When a 1.5 kg robot tool is taken off the robot it stands on a bench on its coupling plate, and this part props up one end of its rail. Ten are needed a year.

Requirements, from the rail's centre line (x across it, y along it, y = 0 at the middle of this part):
- The rail is 20 mm wide and extruded. Its underside is 12 mm above the bench and has M3 threads, 4.5 mm deep, at x 3.5, y 5 and x −3.5, y −5.
- The part must reach at least 60 mm to the −x side, to steady the tool sideways.
- Along the rail, its end lies at y −32 and the next part under it begins at y 41.
- Nothing may stick out below the bench plane.
- It carries up to the tool's whole weight, 15 N, and rides along on the robot, so every gram counts.

The load is only 15 N, so mass decides the shape. I mill the bar from 6061 and tumble it; it needs no coating.

It is 76 x 20 x 13 mm, from x −64 to +12. A groove 1 mm deep and 20.3 mm wide in the top takes the rail, sets it 12 mm above the bench and stops the bar from turning on its two screws. The screws come from below in counterbores 6.4 mm deep. An M3 head is 3 mm high, so it stays well inside the bench plane, and an M3 x 10 screw gets 4.4 mm into the rail.

The long arm is hollowed from below by a pocket of 54 x 17 x 11 mm. That leaves walls of 1.5 mm and a 2 mm top, 1 mm where the pocket runs under the groove, and brings the bar from about 50 g to about 24 g. The rim of the pocket still stands on the bench over the full length.

The part in CadQuery (millimetres):

```python
"""Foot bar."""

import cadquery as cq

SIDES = (1, -1)
CLEAR = {2.5: 2.7, 3: 3.4, 4: 4.5}  # clearance drills
RAIL_PLAY = 0.3  # play against the extruded faces of a rail
SLIDE_T = 6
BASE_T = 7
SEAT_DEPTH = 1  # the groove that the rail lies in
POCKET_R = 3.5
FOOT_X = (-64, 12)
FOOT_W = 20
FOOT_POCKET, FOOT_POCKET_X = (54, 17, 11), -35.5
FOOT_CBORE, FOOT_SCREW_Y = (6.5, 6.4), 5
RAIL_W = 20
CORE_PITCH = 7
FOOT_SCREWS = [(s * CORE_PITCH / 2, s * FOOT_SCREW_Y) for s in SIDES]  # at the rail's threads, midway between the bores that run along inside it
RAIL_Z = SLIDE_T + BASE_T - SEAT_DEPTH
FOOT_H = RAIL_Z + SEAT_DEPTH
EDGE_R = 0.5


def pockets(size, places, z=0):
    """Lightening pockets, extruded up from z."""
    return (
        cq.Workplane("XY", origin=(0, 0, z))
        .pushPoints(places)
        .rect(*size[:2])
        .extrude(size[2])
        .edges("|Z")
        .fillet(POCKET_R)
    )


foot = (
    cq.Workplane("XY", origin=(sum(FOOT_X) / 2, 0, 0))
    .box(FOOT_X[1] - FOOT_X[0], FOOT_W, FOOT_H, centered=(True, True, False))
    .edges("|Z")
    .chamfer(EDGE_R)
)
seat = cq.Workplane("XY", origin=(0, 0, RAIL_Z)).box(
    RAIL_W + RAIL_PLAY, FOOT_W, SEAT_DEPTH, centered=(True, True, False)
)
foot = foot.cut(seat).cut(pockets(FOOT_POCKET, [(FOOT_POCKET_X, 0)]))

screw_holes = cq.Workplane("XY").pushPoints(FOOT_SCREWS).circle(CLEAR[3] / 2).extrude(FOOT_H)
counterbores = cq.Workplane("XY").pushPoints(FOOT_SCREWS).circle(FOOT_CBORE[0] / 2).extrude(FOOT_CBORE[1])

result = foot.cut(screw_holes).cut(counterbores)
```
